A contact bridge turns inside each pole of a four-pole breaker, carried by an insulating rotor split at the pole's mid-plane. This is the left half. Positions (a, b) are in mm from the axis and turn with the rotor; each has a twin at (−a, −b).

- The bridge is 12 mm thick and floats on a 5 x 20 mm pin on the axis. At rest its edge lies on the rotor along b = 8, from a = −22 to −9. A fault may throw it 16° off that rest.
- Two springs, 9.6 mm across, press it. One starts at (−5.5, 14.5) and ends on the bridge at a = 13.
- Each contact tip, 37 mm out, presses with an estimated 42 N.
- Driving rods of 5.9 mm pass through at (−10.4, 13.4) and its twin, and on to the next pole. All poles must close together.
- The housing has a 47.6 mm bore, and a side wall 13 to 16 mm from the mid-plane with a 44.3 mm hole.
- Hot copper, arcs nearby, 5,000 operations.
- 40,000 a year.

Hot copper and arcs rule out a plastic that softens, so the half is compression-moulded from glass polyester (BMC).

A 47 mm disc carries two raised lands that meet the opposite half. Between the discs they leave a slot of 12.6 mm for the 12 mm bridge. One edge of each land is the bridge's rest, another is the spring's seat. Each spring pushes there with 42 × 37 / 14.5 = 107 N.

The journal is 44 mm across because the rods run 17 mm from the axis. They then pass inside it, and the housing needs only a round hole instead of slots that would let gas out.

The rod holes are reamed to 6 mm. Their 0.1 mm of play moves a tip by 0.1 × 37 / 17 = 0.2 mm, so the poles close nearly together.

A recess 6 mm deep thins the middle to 3.7 mm. The pin's hole is 4 mm deep and would break through there, so a 10 mm boss backs it.

The part in build123d (millimetres):

```python
"""Left rotor half. X is a and Y is b; Z runs inward from the journal's outer face, and the pole's mid-plane is at z = 16."""

from math import cos, radians, sin
from build123d import *

CUT = Mode.SUBTRACT
DRAFT = 0.6
TERMINAL_Y = 122
DUCT_Z = 10.85
ROTOR_Y, ROTOR_Z = 30, 33
CASSETTE_L, CASSETTE_V, WAIST, CASSETTE_W, CASSETTE_WALL, LAP, SEAL_U = 72, 30, 26.3, 16, 3, 9, 62
ROTOR_R = 23.5
JOURNAL_R = 22
ROTOR_SLOT = 6.3
ROD_D = 6
COUPLING = (-10.4, 13.4)
BRIDGE_V = 8
BRIDGE_PIN = 5
TIP = (10, 12, 2.5)
BAR_T, BAR_V, BAR_START = 8, 14, 24
HORN_V, HORN_T, HORN_HEEL, HORN_END = 2 * TIP[2], 6.5, 31.5, 52
SPRING_SEAT = -5.5
CHEEK_T = 1.6
CHUTE_END = 62
RIVETS, RIVET_SINK = [(s * u, s * v) for s in (1, -1) for u, v in ((56.3, -9.3), (18.3, -21.6))], 2
PLUG_D, PLUG_COLLAR, BLADE, BLADE_END, PLUG_THREAD = 22, 26, (8, 30), 42, 18
PIVOT_Y = 32
PIVOT_Z = 61
AXIS = (ROTOR_Y - PIVOT_Y, ROTOR_Z - PIVOT_Z)
ALIGN = [(-28, 2.3), (40, 6)]
RUN = 0.1


def turned(point, angle, about=(0, 0)):
    u, v, a = point[0] - about[0], point[1] - about[1], radians(angle)
    return about[0] + u * cos(a) - v * sin(a), about[1] + u * sin(a) + v * cos(a)


def opposite(corners):
    return [(-u, -v, *r) for u, v, *r in corners]


BAR_Z = {1: ROTOR_Z - BAR_V - BAR_T, -1: ROTOR_Z + BAR_V}  # rear face of the upper and of the lower conductor
LOAD_Z = BAR_Z[-1] + BAR_T / 2
SLEEVE_SOCKETS = [(LOAD_Z - ROTOR_Z, 6.2, 2), (DUCT_Z - ROTOR_Z, 6.35, 1.6)]  # place, half height and wall


def outline(corners):
    """A face from corners (x, y), or (x, y, radius), in either order."""
    if sum(a[0] * b[1] - a[1] * b[0] for a, b in zip(corners, corners[1:] + corners[:1])) < 0:
        corners = corners[::-1]
    with BuildSketch(mode=Mode.PRIVATE) as sketch:
        Polygon(*[c[:2] for c in corners], align=None)
        for x, y, *radius in corners:
            if radius:
                fillet(sketch.vertices().sort_by_distance((x, y, 0))[0], radius[0])
    return sketch.face()


def rectangle(x0, x1, y0, y1, *radius):
    return outline([(x, y, *radius) for x, y in ((x0, y0), (x1, y0), (x1, y1), (x0, y1))])


def drafted(faces, z0, z1, mode=Mode.ADD, draft=DRAFT):
    """Extrudes faces from z0 to z1, narrowing as they go."""
    solid = extrude(faces, abs(z1 - z0), dir=(0, 0, 1), taper=draft, mode=Mode.PRIVATE)
    add((solid if z1 > z0 else solid.mirror(Plane.XY)).moved(Location((0, 0, z0))), mode=mode)


def block(x0, x1, y0, y1, z0, z1, mode=Mode.ADD, draft=DRAFT):
    drafted(rectangle(x0, x1, y0, y1), z0, z1, mode, draft)


def rounds(points, d, z0, z1, mode=Mode.ADD, draft=DRAFT):
    """Round bosses or holes, d across at z0."""
    with BuildSketch(mode=Mode.PRIVATE) as sketch:
        with Locations(*points):
            Circle(d / 2)
    drafted(sketch.faces(), z0, z1, mode, draft)


def plate(face, thickness, *holes):
    """A flat piece; holes are (diameter, points)."""
    with BuildPart() as piece:
        with BuildSketch():
            add(face)
            for d, points in holes:
                with Locations(*points):
                    Circle(d / 2, mode=CUT)
        extrude(amount=thickness)
    return piece.part


def stepped(steps, z=0):
    """Diameters stacked along Z from z: (diameter, length)."""
    with BuildPart() as piece:
        for d, length in steps:
            rounds([(0, 0)], d, z, z + length, draft=0)
            z += length
    return piece.part


def handed(piece, hand):
    return piece if hand > 0 else piece.mirror(Plane.YZ)


def rebate(gap):
    end = CASSETTE_L - 2.2 - gap
    side = [(12, gap - 16), (21.7 + gap, gap - 16), (21.7 + gap, gap - 24), (end, gap - 24), (end, 28.2 - gap), (25 + gap, 28.2 - gap), (25 + gap, 24 - gap), (12, 16 - gap)]
    return outline(side + opposite(side))


def make_cassette(hand):
    """The left half's rim laps over the right half all round, so that no seam leads straight out."""
    side = [(CASSETTE_L, -WAIST), (CASSETTE_L, CASSETTE_V), (21.5, CASSETTE_V), (17, WAIST)]
    chamber = [(15, -9), (28, -9), (28, -HORN_V), (CASSETTE_L - 5, -HORN_V), (CASSETTE_L - 5, 26.7), (22, 26.7), (11, 18.7)]
    ears = [(u - AXIS[0], v - AXIS[1]) for u, v in ALIGN]
    body, rim, lined = outline(side + opposite(side)), CASSETTE_W + LAP, CASSETTE_WALL + CHEEK_T
    bar = (-BAR_V - BAR_T - 0.3, 0.5 - BAR_V)
    with BuildPart() as half:
        drafted(body, CASSETTE_WALL, 0)
        for u, v in ears:
            drafted(outline([(u - 10, 25), (u + 10, 25), (u + 5.5, v + 6, 4), (u - 5.5, v + 6, 4)]), CASSETTE_WALL, 0)
        block(SEAL_U - 1.5, SEAL_U + 1.5, 0.1 - WAIST, CASSETTE_V - 0.1, 0, -2)  # rib that keeps the gas out of the bay
        if hand > 0:
            drafted(body, CASSETTE_WALL, rim)
            drafted(rebate(0), rim, CASSETTE_W, CUT)
        else:
            drafted(body, CASSETTE_WALL, CASSETTE_W - LAP)
            drafted(rebate(0.15), CASSETTE_W - LAP, CASSETTE_W)
        rounds([(0, 0)], 2 * ROTOR_R + 1.1, rim, CASSETTE_WALL, CUT)
        with PolarLocations(0, 2):
            drafted(outline(chamber), rim, lined, CUT)
            block(27.9, CHUTE_END + 0.1, -HORN_V - 0.2, 26.7, rim, CASSETTE_WALL, CUT)  # pockets of chute, horn and conductor
            block(BAR_START - 0.4, HORN_END + 0.5, -HORN_V - HORN_T - 0.5, 0.3 - HORN_V, rim, CASSETTE_WALL, CUT)
            block(BAR_START - 0.4, HORN_HEEL + 0.6, bar[0], -HORN_V, rim, CASSETTE_WALL, CUT)
            block(BAR_START - 0.4, CHUTE_END + 0.2, *bar, rim, CASSETTE_WALL, CUT)
            block(CHUTE_END - 2, 75, *bar, rim, CASSETTE_WALL + 0.7, CUT)
        for v in (0, 16):  # vents at the line end
            block(CHUTE_END, 75, v, v + 6, rim, lined, CUT)
        block(-75, -CHUTE_END, -26.7, -17, rim, lined, CUT)  # port at the load end, and sockets of the sleeve's tubes
        for v, high, z in SLEEVE_SOCKETS:
            block(-75, 4.2 - CASSETTE_L, v - high, v + high, rim, z, CUT)
        rounds([(0, 0)], 2 * JOURNAL_R + 0.3, CASSETTE_WALL, 0, CUT, 0)
        rounds(ears, ROD_D + 0.1, CASSETTE_WALL, 0, CUT, 0)
        rounds(RIVETS, 3.6, rim, RIVET_SINK, CUT)
        rounds(RIVETS, 5.8, 0, RIVET_SINK, CUT)
    return handed(half.part, hand)


def make_rotor(hand, reamed=True):
    shoulder, inside = CASSETTE_WALL + 0.2, CASSETTE_W - ROTOR_SLOT
    land = [(-9, BRIDGE_V), (SPRING_SEAT, 10), (SPRING_SEAT, 19.6), (0, 21.3), (0, 25), (-25, 25), (-25, BRIDGE_V)]
    with BuildPart() as half:
        rounds([(0, 0)], 2 * ROTOR_R, shoulder, inside)
        with PolarLocations(0, 2):
            drafted(outline(land), inside, CASSETTE_W)
        rounds([(0, 0)], 2 * ROTOR_R, shoulder, CASSETTE_W, Mode.INTERSECT)
        rounds([(0, 0)], 2 * JOURNAL_R, shoulder, 0)
        rounds([(0, 0)], 23, 0, 6, CUT)
        rounds([(0, 0)], 10, 6, 3)
        rounds([(0, 0)], BRIDGE_PIN + 0.15, inside, inside - 4, CUT)
        rounds([COUPLING, turned(COUPLING, 180)], ROD_D + 1, 0, 1.5, CUT, 30)  # lead-ins
        rounds([COUPLING, turned(COUPLING, 180)], ROD_D if reamed else 5.6, CASSETTE_W, 0, CUT, 0 if reamed else DRAFT)
    return handed(half.part, hand)


def make_conductor(end):
    hole = TERMINAL_Y - end * ROTOR_Y
    edge = [(BAR_START, 12.75, 1), (CHUTE_END - 0.2, 12.75), (CHUTE_END - 0.2, 12), (hole + 12, 12, 4)]
    return plate(outline(edge + [(u, -x, *r) for u, x, *r in edge[::-1]]), BAR_T, (11, [(hole, 0)]))


def make_plug(end, stock=0):
    length, neck, (thick, high) = BAR_Z[end] + BLADE_END, BAR_Z[end] + 16, BLADE
    with BuildPart() as plug:
        for s in (-1, 1):
            drafted(rectangle(neck - 8, length, -high / 2, high / 2, 3), 0, s * thick / 2, draft=4)
        with BuildSketch(Plane.XZ):  # lead-in
            Polygon((0, -thick), (length - 20, -thick), (length + 10, 0), (length - 20, thick), (0, thick), align=None)
        extrude(amount=high, both=True, mode=Mode.INTERSECT)
        shoulder = BAR_Z[end] + RUN
        with BuildPart():  # square collar: it keys the blade, and bears on the base
            for s in (-1, 1):
                drafted(rectangle(shoulder - 1.8, shoulder + 6, -PLUG_COLLAR / 2, PLUG_COLLAR / 2, 1), 0, s * PLUG_COLLAR / 2, draft=3)
            if not stock:
                split(bisect_by=Plane.YZ.offset(shoulder))
        with BuildSketch():
            add(outline([(-2 * stock, 0), (neck + 7, 0), (neck + 7, 3), (neck, PLUG_D / 2), (-stock, PLUG_D / 2)]))
        revolve(axis=Axis.X)
        if not stock:
            with Locations(Plane.YZ):
                add(stepped([(10, PLUG_THREAD), (8.5, 5)]), mode=CUT)  # M10
    return plug.part


SIDES = (-1, 1)
cassettes, rotors, conductors, plugs = ({s: make(s) for s in SIDES} for make in (make_cassette, make_rotor, make_conductor, make_plug))

result = rotors[1]
```
